Our robot's column turns on a hollow, greased reducer, and the cables rise through its middle. I need the part that keeps the grease off them; 1,500 a year.

Measure upward from the reducer's fixed lower face. Its bore is 65 mm for the first 22 mm, and the face has four M5 threads, 10 deep, on a 77 mm circle. The base leaves a 98 mm opening below. From 56 to 124 mm up, a gear sleeve with a 69 mm bore spins round your part. At about 130 mm, the lip of a 65 × 85 × 10 shaft seal runs on it, turning 340 degrees at up to 195 degrees a second. The free lip measures 63 mm.

A plastic liner, 57 mm across at its upper end, is pressed in from above and rests on your top edge with a lip 1.5 mm thick. A rubber roof begins at 142 mm.

The liner and the seal leave a wall of 4 mm between a 57 mm bore and a 65 mm outside. I turn the tube from C45, because the seal's track can then be hardened and ground.

An 88 mm flange, 5 mm thick, sits under the reducer's face with four 5.5 mm holes, and clears the 98 mm opening. Grease could still creep down the reducer's bore, so a groove starts 10 mm up, well inside the 22 mm that fit closely. It is 1.5 mm deep for a 2 mm O-ring, which is squeezed by a quarter, and 2.5 mm of wall remains under it.

The outside stays at 64.97 mm past the gear sleeve, with 2 mm of air all round. The last 5 mm taper to 60.5 mm, smaller than the free lip, so the seal slides on without folding. The tube ends at 139.5 mm; with the liner's lip on top, 1 mm is left under the roof.

The part in build123d (millimetres):

```python
"""Cable tube. z points up, and the reducer's fixed lower face lies at z = 243."""

from collections import namedtuple
from math import acos, cos, degrees, pi, radians, sin, tan
from build123d import *

X, Y, Z = Vector(1, 0, 0), Vector(0, 1, 0), Vector(0, 0, 1)
LEAD_IN = 0.5
GLAND = 1.5
GLAND_W = 2.65
RING_CONE = 20
SLIP = 0.03
PITCH = {3: 0.5, 4: 0.7, 5: 0.8, 6: 1, 8: 1.25, 10: 1.5, 12: 1.75, 16: 2}
TAP_DRILL = {3: 2.5, 4: 3.3, 5: 4.2, 6: 5, 8: 6.8, 10: 8.5, 12: 10.2, 16: 14}
CLEAR = {3: 3.4, 4: 4.5, 5: 5.5, 6: 6.6, 8: 9, 10: 11, 12: 13.5, 16: 18}
Reducer = namedtuple("Reducer", "body flange flange_z plate disc height carrier pin_circle pins pin_d throw bore "
                                "cranks journal eccentric module sun planet face post_circle post_w post_arc")
J1_REDUCER = Reducer(body=240, flange=290, flange_z=(44, 60), plate=22, disc=12, height=66, carrier=200, pin_circle=220, pins=48, pin_d=6, throw=1.4, bore=65,
                     cranks=3, journal=22, eccentric=34, module=2, sun=44, planet=34, face=12, post_circle=156, post_w=26, post_arc=16)
BACKLASH = 0.04
J1_FACE = 243
DECK_Z = 385


def outline(corners):
    """A face through corners (x, y) or (x, y, radius)."""
    points = [Vector(c[0], c[1]) for c in corners]
    turns = []
    for k, corner in enumerate(corners):
        here, radius = points[k], corner[2] if len(corner) > 2 else 0
        if not radius:
            turns.append([here])
            continue
        back, on = (points[k - 1] - here).normalized(), (points[(k + 1) % len(points)] - here).normalized()
        half = acos(back.dot(on)) / 2
        crown = here + (back + on).normalized() * (radius / sin(half) - radius)
        turns.append([here + back * (radius / tan(half)), crown, here + on * (radius / tan(half))])
    edges = []
    for turn, following in zip(turns, turns[1:] + turns[:1]):
        if len(turn) == 3:
            edges.append(Edge.make_three_point_arc(*turn))
        edges.append(Edge.make_line(turn[-1], following[0]))
    return Face(Wire(edges))


def oblong(x0, x1, y0, y1, radius=0):
    return [(x0, y0, radius), (x1, y0, radius), (x1, y1, radius), (x0, y1, radius)]


def disc(d, x=0, y=0):
    return Pos(x, y) * Face(Wire.make_circle(d / 2))


def facing(way, at=(0, 0, 0)):
    """The plane through a point that looks along way; its own x is the program's x, or y where it looks along x."""
    return Plane(origin=at, x_dir=Y if abs(way.X) > 0.9 else X - way * way.X, z_dir=way)


def level(z):
    return Plane.XY.offset(z)


def spaced(count, first=0):
    return [first + 360 / count * k for k in range(count)]


def polar(radius, angle):
    return radius * cos(radians(angle)), radius * sin(radians(angle))


def circle(way, centre, d, angles):
    """Points on a bolt circle."""
    return [facing(way, centre).from_local_coords(polar(d / 2, a)) for a in angles]


def shifted(spots, by):
    return [Vector(spot) + by for spot in spots]


def turned(profile, way=Z, at=(0, 0, 0), mode=Mode.ADD):
    """Revolves a profile of (radius, height) about an axis."""
    axis = facing(way, at)
    return revolve(axis.location * (Plane.XZ * outline(profile)), Axis(axis.origin, way), mode=mode)


def prism(plane, corners, way, length, taper=0, edge=0, mode=Mode.ADD):
    """Extrudes an outline along way, with draft and with its far edge rounded."""
    face = plane * outline(corners)
    with BuildPart(mode=Mode.PRIVATE) as block:
        extrude(face if face.normal_at().dot(way) > 0 else -face, length, taper=taper)
        if edge:
            fillet(block.faces().sort_by(Axis((0, 0, 0), way))[-1].edges(), edge)
    return add(block.part, mode=mode)


def stepped(steps, bores=None, edge=LEAD_IN):
    """The profile of a turned piece from its steps and bores, each (diameter, from, to), with its edges chamfered, but for those of screw holes.
    A step or bore with two diameters is a cone, such as leads a seal's lip onto its track."""
    corners, inside = (list(dict.fromkeys((size / 2, z) for d, *ends in rows for size, z in zip(d if isinstance(d, tuple) else (d, d), ends)))
                       for rows in (steps, bores or [(0, steps[0][1], steps[-1][2])]))
    corners += inside[::-1]
    profile = []
    for k, corner in enumerate(corners):
        here = Vector(*corner)
        back, on = Vector(*corners[k - 1]) - here, Vector(*corners[(k + 1) % len(corners)]) - here
        if corner[0] > 3.4 and 2 * corner[0] != CLEAR[10] and on.cross(back).Z > 0 and abs(on.dot(back)) < 1e-6 and min(back.length, on.length) > 2.2 * edge:
            profile += [(round(p.X, 4), round(p.Y, 4)) for p in (here + back.normalized() * edge, here + on.normalized() * edge)]
        else:
            profile.append(corner)
    return profile


Cut = namedtuple("Cut", "kind way spots size depth over", defaults=(0, 0))
BLIND = ("tap", "bottom tap", "ream", "jig ream")


def drilled(way, spots, d, depth, over=0):
    return Cut("drill", way, shifted(spots, Vector()), d, depth, over)


def lead_in_d(cut):
    """The bore whose mouth a cut chamfers: a seat, or the one in a gland's floor."""
    return cut.size if cut.kind == "bore" else cut.size - 2 * GLAND_W if cut.kind == "gland" else 0


def pilot_depth(cut):
    """How deep the drill's full diameter goes ahead of a tap or reamer."""
    return cut.depth + {"tap": 2.5 * PITCH.get(cut.size, 0), "bottom tap": 1.6 * PITCH.get(cut.size, 0), "ream": 1}.get(cut.kind, 0)


def pilot_drill(cut):
    return TAP_DRILL[cut.size] if "tap" in cut.kind else round(cut.size - (0.2 if cut.size < 13 else 0.5), 1) if "ream" in cut.kind else cut.size


def machine(cuts):
    """Takes the machined features out of the piece that is being built."""
    for cut in cuts.values():
        if cut.kind in BLIND:
            core, floor = pilot_drill(cut) / 2, -pilot_depth(cut)
            profile = [(0, 0.5), (cut.size / 2, 0.5), (cut.size / 2, -cut.depth), (core, -cut.depth), (core, floor), (0, floor - core * tan(radians(31)))]
            tool = Solid.revolve(Plane.XZ * outline(list(dict.fromkeys(profile))), 360, Axis.Z)
        elif cut.kind == "cone":
            tool = Solid.make_cone(cut.size / 2, cut.size / 2 + cut.depth * tan(radians(RING_CONE)), cut.depth, level(-cut.depth))
        else:
            shape = outline(cut.size) if isinstance(cut.size, list) else disc(cut.size[1] if isinstance(cut.size, tuple) else cut.size)
            if cut.kind == "groove":
                shape = Face(shape.outer_wire(), [disc(cut.size - 2 * GLAND_W).outer_wire()])
            tool = Solid.extrude(Pos(0, 0, -cut.depth) * shape, Z * (cut.depth + cut.over))
            if d := lead_in_d(cut):
                tool += Solid.make_cone(d / 2, d / 2 + LEAD_IN, LEAD_IN, level(-LEAD_IN))
        add([facing(cut.way, spot).location * tool for spot in cut.spots], mode=Mode.SUBTRACT)


def flank(module, teeth, radius, backlash):
    """Half the angle that an involute tooth of 20 degrees covers at a radius."""
    base = module * teeth / 2 * cos(radians(20))
    roll = acos(min(base / radius, 1))
    return degrees((pi / 2 - backlash / module) / teeth + tan(radians(20)) - radians(20) - tan(roll) + roll)


def gear(module, teeth, backlash=BACKLASH):
    """The outline of a spur gear with a tooth on its x axis."""
    pitch = module * teeth / 2
    root, tip = pitch - 1.25 * module, pitch + module
    start = max(root, pitch * cos(radians(20)))
    radii, edges = (start, (2 * start + tip) / 3, tip), []
    for angle in spaced(teeth):
        rising, falling = ([polar(r, angle + way * flank(module, teeth, r, backlash)) for r in radii] for way in (-1, 1))
        half = flank(module, teeth, start, backlash)
        if start > root:
            edges += [Edge.make_line(polar(root, angle - half), rising[0]), Edge.make_line(falling[0], polar(root, angle + half))]
        edges += [Edge.make_three_point_arc(*rising), Edge.make_line(rising[2], falling[2]), Edge.make_three_point_arc(*falling[::-1]),
                  Edge.make_line(polar(root, angle + half), polar(root, angle + 360 / teeth - half))]
    return Face(Wire(edges))


KEY_DEPTH = {3: (1.8, 1.4), 5: (3, 2.3), 8: (4, 3.3)}  # DIN 6885: in the shaft, in the hub


def tip_d(module, teeth):
    return module * (teeth + 2)


def thinning(teeth):
    return round(BACKLASH + teeth.warp * teeth.module * teeth.count, 2)


def hobbed(teeth):
    gaps = Face(Wire.make_circle(tip_d(teeth.module, teeth.count) / 2 + 1), [gear(teeth.module, teeth.count, thinning(teeth)).outer_wire()])
    extrude(level(teeth.start) * gaps, teeth.end - teeth.start, dir=Z, mode=Mode.SUBTRACT)


def keyway_relief(key):
    """A cross hole at a blind keyway's end, into which the slotting tool runs out."""
    return {"keyway relief": drilled(X, [(key.hub / 2, 0, key.end + 0.5)], key.width + 2, (key.hub - key.bore) / 2 + 1.5)} if key.hub else {}


def broached(key):
    machine(keyway_relief(key))
    prism(level(key.start), oblong(0, key.bore / 2 + KEY_DEPTH[key.width][1], -key.width / 2, key.width / 2), Z, key.end - key.start, mode=Mode.SUBTRACT)


Turning = namedtuple("Turning", "steps bores teeth keyway cuts", defaults=(None, (), None, {}))


def lathe_work(turning):
    turned(stepped(turning.steps, turning.bores))
    for teeth in turning.teeth:
        hobbed(teeth)
    if turning.keyway:
        broached(turning.keyway)
    machine(turning.cuts)


def grooved(d, bore, start, at, end):
    """The steps of a spigot with an O-ring's groove, for that bore."""
    return (d, start, at), (bore - 2 * GLAND, at, at + GLAND_W), (d, at + GLAND_W, end)


TUBE_SCREWS = circle(Z, (0, 0, J1_FACE - 5), 77, spaced(4, 45))
TUBE_TOP = DECK_Z - 2.5
TUBE_D = J1_REDUCER.bore - SLIP
TUBE_BORE = 57
CABLE_TUBE = Turning([(88, J1_FACE - 5, J1_FACE), *grooved(TUBE_D, J1_REDUCER.bore, J1_FACE, J1_FACE + 10, TUBE_TOP - 5), ((TUBE_D, 60.5), TUBE_TOP - 5, TUBE_TOP)],
                     [(TUBE_BORE, J1_FACE - 5, TUBE_TOP)], cuts={"screw holes": drilled(-Z, TUBE_SCREWS, CLEAR[5], 5)})

with BuildPart() as tube:
    lathe_work(CABLE_TUBE)

result = tube.part
```
